Needed: 24,000 pads a year, each the foot of a clamp's screw, pressing on tube as narrow as 25 mm with 1,000 N. The screw ends in a 6.8 mm steel ball on a 4.5 mm neck; the pad swivels on it by at least 10 degrees each way, stays still while the ball turns, and must not drop off. When the screw is wound up, the pad also acts as its stop against the arm above. There it meets a counterbore 11.5 mm across and 6.5 mm deep, with its edge broken by 0.3 mm, and it must not touch the thread at the counterbore's end. Surroundings are dry, with weld spatter.

The pad is 22 mm across, so it lies wholly on a 25 mm tube, and 1,000 N presses at about 3 MPa. The flange is 2.3 mm thick.

Above it a bell narrows from 14.5 mm. It reaches 11.5 mm at a height of 6 mm, where it seats all round on the counterbore's mouth. The pad ends at 11.5 mm, which leaves 0.7 mm below the thread.

The ball sits in a 7 mm round cup with 5 mm of steel beneath it. The cup is formed open; after the ball is in, the lip is closed to a 6 mm mouth. That holds the ball without a ring or pin and still leaves room round the neck for 12 degrees of tilt. The lip only carries the pad's own weight until the screw reaches its upper stop. There the bell is held by the arm and the ball pulls on the lip, as hard as someone forces the screw.

Closing the lip calls for ductile steel, so it is C10C, cold formed and nickel plated.

The part in CadQuery (millimetres):

```python
"""Pad. The lip is closed over the ball after fitting."""

import cadquery as cq

SEAT_D = 11.5
PAD_D, PAD_H, FLANGE_T, PAD_EDGE_R = 22, 11.5, 2.3, 0.5
BELL_D, SEAT_Z, WAIST_D, WAIST_Z, LIP_D = 14.5, 6, 10.5, 8, 9
CUP_D, MOUTH_D, BALL_Z = 7, 6, 8.5


def pad_section(lip_d):
    """Half of the pad: x is the radius, y the height."""
    bell, waist = (BELL_D / 2, FLANGE_T), (WAIST_D / 2, WAIST_Z)
    return (
        cq.Workplane("XZ")
        .moveTo(0, 0)
        .lineTo(PAD_D / 2, 0)
        .lineTo(PAD_D / 2, FLANGE_T)
        .lineTo(*bell)
        .threePointArc((SEAT_D / 2, SEAT_Z), waist)
        .lineTo(lip_d / 2, PAD_H)
        .lineTo(0, PAD_H)
        .close()
    )


lip_d = LIP_D
mouth_d = MOUTH_D

pad = pad_section(lip_d).revolve(360, (0, 0), (0, 1))
pad = pad.edges(">Z").fillet(PAD_EDGE_R)
pad = (
    pad.edges("%CIRCLE")
    .filter(lambda e: e.BoundingBox().xlen > PAD_D - 0.1)
    .fillet(PAD_EDGE_R)
)

ball_plane = cq.Workplane("XY", origin=(0, 0, BALL_Z))
pad = pad.cut(ball_plane.sphere(CUP_D / 2))
pad = pad.cut(ball_plane.circle(mouth_d / 2).extrude(PAD_H))

result = pad
```
